The middle body of an 80 mm square servo motor joins a front flange to a rear bracket 73 mm away and holds the stator; 10,000 are needed a year. From the flange's face (z = 0, Y up, angles from X) it takes a 74.36 mm spigot 3 mm long, a steel stack of 73.9 ±0.045 mm from z = 22 to 55.6, entered from the front, and at the rear a 72.96 mm spigot; four M4 screws pass on an 83 mm circle at 32° and every 90°, and M6 heads, 10 mm across, need the corners on a 90 mm circle. On top come a 3 mm stator pin at z = 53.9, two M2.5 screws 20.6 mm apart at 61.3 for a 27 mm wide cable cap, and a 16.6 x 4 mm plug at 67.9; a 2 mm clocking pin enters the rear face at radius 40.3, 69°, and the body carries 4.5 N m from -20 to 100 °C.

Apart from its bores and a few small holes the section is constant, so I extrude it in 6063-T6 and saw it to length. Corner channels reach to 26 mm from the centre planes and pass the M6 heads with 0.8 mm to spare. Their R5 roots leave necks of 1.84 mm round the stack.

Those necks rule out a shrink fit. Heat and cold change the fit by 0.10 mm and tolerances by 0.12 mm, which together would stretch the wall past its proof stress. The bore is therefore 74 mm, 0.1 mm over the stack, for a bond.

The bores step down from the front, 74.4, 74 and 73 mm, so one chucking cuts them all in line. The first 20 mm lets the stack in freely; the last step is its shoulder. The plug's window is 20 x 6 mm with a bevelled edge. Grooves along the faces come with the die, and on top they stay clear of the cap.

CAD program (CadQuery, mm):

```python
"""Housing."""

from math import cos, dist, radians, sin, tan
import cadquery as cq

frame = 80
flange_t = 9.5
housing_length = 73
housing_x = flange_t
channel_at, channel_r, edge_r = 26, 5, 1.2  # corner channels: key room for the mounting bolts
screw_circle = 83
body_screw_angle = 32  # the four body screws form a pinwheel
lead_in = 0.5
SCREWS = {2.5: (4.5, 2.5, 2, 0.45, 2.9), 3: (5.5, 3, 2.5, 0.5, 3.4), 4: (7, 4, 3, 0.7, 4.5)}
body_screw = 4
cap_screw = 2.5
front_bore = 74.4
stator_d = 74
rear_bore = 73
side_grooves = [(23, 2.4, 3), (18, 2.4, 3), (13, 2.4, 1.2), (-14, 2, 2), (-18, 2, 2)]
top_grooves = [(-16, 2, 1.5), (21, 2, 3)]
groove_r = 0.4
clock_r = 40.3
clock_angle = 69
clock_hole = (2.3, 3.5)
power_cap_x = 60.5
cap_screw_at = 10.3
cap_screw_pitch = 20.6
window_at, window_size, window_r, window_edge = 16.9, (20, 6), 2.2, 0.3  # way for the plug under the cap
window_x = power_cap_x + window_at
sheets, sheet_t = 96, 0.35
stack = sheets * sheet_t
stack_x = 31.5
stator_pin = (3, 4)
stator_pin_x = stack_x + stack - 1.7


def polar(r, angle):
    return r * cos(radians(angle)), r * sin(radians(angle))


def lean(height, angle):
    """How far a drafted wall moves over its height."""
    return height * tan(radians(angle))


def turned(points):
    """A solid of revolution about Z from (radius, z) points."""
    return cq.Workplane("XZ").polyline(points).close().revolve(360, (0, 0, 0), (0, 1, 0))


def drilled_hole(d, depth):
    """A plain hole down from z = 0, with the drill's point."""
    return turned([(0, 0), (d / 2, 0), (d / 2, -depth), (0, -depth - lean(d / 2, 20))])


def above(x, height):
    """The workplane on top of the body at that distance along the piece's Z; its normal is down, into the body."""
    return cq.Workplane("XZ", origin=(0, height, x))


def plug_window(plane, depth):
    """The window under a cap, down from the plane, with its lead-in."""
    w, h = window_size
    opening = cq.Sketch().rect(w, h).vertices().fillet(window_r)
    mouth = cq.Sketch().rect(w + 2 * window_edge, h + 2 * window_edge).vertices().fillet(window_r + window_edge)
    window = plane.placeSketch(opening).extrude(depth, combine=False)
    return window.union(plane.placeSketch(mouth).extrude(window_edge, taper=45, combine=False))


def housing_outline():
    """The extrusion's outline as (x, y, corner radius), counter-clockwise; opposite faces are alike."""
    half, points = frame / 2, []
    for turn, grooves in ((0, top_grooves), (90, side_grooves), (180, top_grooves), (270, side_grooves)):
        side = [(channel_at, half, edge_r)]
        for at, w, depth in sorted(grooves, reverse=True):
            side += [(at + w / 2, half, groove_r), (at + w / 2, half - depth, groove_r), (at - w / 2, half - depth, groove_r), (at - w / 2, half, groove_r)]
        side += [(-channel_at, half, edge_r), (-channel_at, channel_at, channel_r)]
        c, s = (round(v) for v in polar(1, turn))
        points += [(x * c - y * s, x * s + y * c, r) for x, y, r in side]
    return points


stator_seat_z = stack_x + stack - housing_x
housing_bore = [(front_bore / 2 + lead_in, 0), (front_bore / 2, lead_in), (front_bore / 2, stator_seat_z - stack - 2), (stator_d / 2, stator_seat_z - stack - 1),
                (stator_d / 2, stator_seat_z), (rear_bore / 2, stator_seat_z), (rear_bore / 2, housing_length - lead_in), (rear_bore / 2 + lead_in, housing_length)]
housing_window_depth = 5.5

outline = housing_outline()
housing = cq.Workplane("XY").polyline([p[:2] for p in outline]).close().extrude(housing_length)
for r in (groove_r, edge_r, channel_r):
    corners = [p[:2] for p in outline if p[2] == r]
    housing = (
        housing.edges("|Z")
        .filter(lambda e: any(dist(p, (e.Center().x, e.Center().y)) < 0.001 for p in corners))
        .fillet(r)
    )

body_screws = (
    cq.Workplane("XY")
    .polarArray(screw_circle / 2, body_screw_angle, 360, 4)
    .circle(SCREWS[body_screw][4] / 2)
    .extrude(housing_length)
)
housing = housing.cut(body_screws)
housing = housing.cut(turned([(0, 0), *housing_bore, (0, housing_length)]))
housing = housing.cut(plug_window(above(window_x - housing_x, frame / 2), housing_window_depth))
housing = housing.cut(above(stator_pin_x - housing_x, frame / 2).circle(stator_pin[0] / 2).extrude(6))
housing = housing.cut(
    above(power_cap_x + cap_screw_at - housing_x, frame / 2)
    .pushPoints([(-cap_screw_pitch / 2, 0), (cap_screw_pitch / 2, 0)])
    .circle(cap_screw / 2)
    .extrude(6)
)
housing = housing.cut(drilled_hole(*clock_hole).translate((*polar(clock_r, clock_angle), housing_length)))

result = housing
```
